A recliner drive's motor sticks out of its gearbox, and its rear end needs a cover against lint, fingers and knocks in the parcel. Measure from the shoulder on the gearbox's sleeve, along the motor's axis. The shoulder is 60 mm across. From it a spigot of 57 mm diameter runs 6 mm outward, with a groove 1.8 mm wide and 0.5 mm deep centred at 3 mm. The motor's 52 mm can reaches to 15 mm, then tapers to a 15 mm tail that ends at 30 mm. The cover must go on by hand in assembly and come off for service with a common screwdriver. The chair leaves 45 mm beyond the shoulder. We build 100,000 drives a year.

PP suits a cover that has to flex over a snap and take knocks. It is injection moulded as a cup with 2 mm walls, thickening to 2.8 mm in the cone and about 1.5 mm where it laps the spigot, parted at the rim, and the shallow snap strips off the core without slides.

The cup follows the motor: a straight part about 60 mm across, a step, a cone, then a narrow tail that ends 34.5 mm from the shoulder. That leaves 2.5 mm behind the motor's tail.

Three beads, each 30 degrees long, catch the groove. A full ring would have to stretch all round; three short beads let the rim go slightly out of round instead. They overlap the spigot by 0.4 mm, and their 45 degree faces work both ways, on and off. A notch in the rim, 6 mm wide and 1.2 mm deep, takes the screwdriver. Whether the snap survives parcel drops is to be tested.

The part in FreeCAD (millimetres):

```python
"""Motor cover."""

import math

import FreeCAD as App
import Part
from FreeCAD import Vector

SPIGOT_R, SPIGOT_L, BEAD_AT, BEAD_W, BEAD_H = 28.5, 6, 3, 1.8, 0.5
BEADS, BEAD_ARC, LEVER_NOTCH, LEVER_ANGLE = 3, 30, (6, 1.2), -20  # snap beads, and the notch for a screwdriver
DOME_WALL = 2
DOME = [(30.2, 0), (30, 18), (22.5, 19), (10.5, 30), (10, 34.5)]  # radius, length
ORIGIN, AXIS = Vector(0, 0, 0), Vector(0, 0, 1)


def turned(profile, arc=360, fillets=None):
    """A solid of revolution about z from (radius, z) corners, some of them rounded: {corner: radius}."""
    fillets = fillets or {}
    points = [Vector(r, 0, z) for r, z in profile]
    ends, arcs = [], []  # where each corner begins and ends, and its rounding
    for k, corner in enumerate(profile):
        p = points[k]
        if corner not in fillets:
            ends.append((p, p))
            arcs.append(None)
            continue
        radius = fillets[corner]
        u = (points[k - 1] - p).normalize()
        v = (points[(k + 1) % len(points)] - p).normalize()
        half = u.getAngle(v) / 2
        start = p + u * (radius / math.tan(half))
        end = p + v * (radius / math.tan(half))
        middle = p + (u + v).normalize() * (radius / math.sin(half) - radius)
        ends.append((start, end))
        arcs.append(Part.Arc(start, middle, end).toShape())
    edges = []
    for k in range(len(points)):
        edges.append(Part.LineSegment(ends[k - 1][1], ends[k][0]).toShape())
        if arcs[k]:
            edges.append(arcs[k])
    return Part.Face(Part.Wire(edges)).revolve(ORIGIN, AXIS, arc)


def dome(wall=0):
    """The motor cover's outside, or the room inside it."""
    corners = [(r - wall, z - wall * (k > 0)) for k, (r, z) in enumerate(DOME)]
    fillets = {corners[k]: radius for k, radius in ((1, 6 - wall), (3, 1 + wall), (4, 2.4 - wall))}
    return turned([(0, 0), *corners, (0, corners[-1][1])], fillets=fillets)


lap, low, high = SPIGOT_R + 0.1, BEAD_AT - BEAD_W / 2, BEAD_AT + BEAD_W / 2
# 45 degrees on both faces, so that it goes on and off by hand
bead = turned([(lap + 0.3, low - 0.3), (lap - BEAD_H, low + BEAD_H), (lap - BEAD_H, high - BEAD_H), (lap + 0.3, high + 0.3)], BEAD_ARC)

cover = dome().cut(dome(DOME_WALL))
cover = cover.cut(turned([(0, 0), (lap + 0.2, 0), (lap + 0.02, low / 2), (lap - 0.05, SPIGOT_L + 0.2), (lap - 1, SPIGOT_L + 2), (0, SPIGOT_L + 2)]))
cover = cover.multiFuse([bead.rotated(ORIGIN, AXIS, LEVER_ANGLE + BEAD_ARC + k * 360 / BEADS) for k in range(BEADS)])
notch = Part.makeBox(4 * DOME_WALL, *LEVER_NOTCH, Vector(lap - 2 * DOME_WALL, -LEVER_NOTCH[0] / 2, 0))
cover = cover.cut(notch.rotated(ORIGIN, AXIS, LEVER_ANGLE))

result = cover.removeSplitter()
Part.show(result)
```
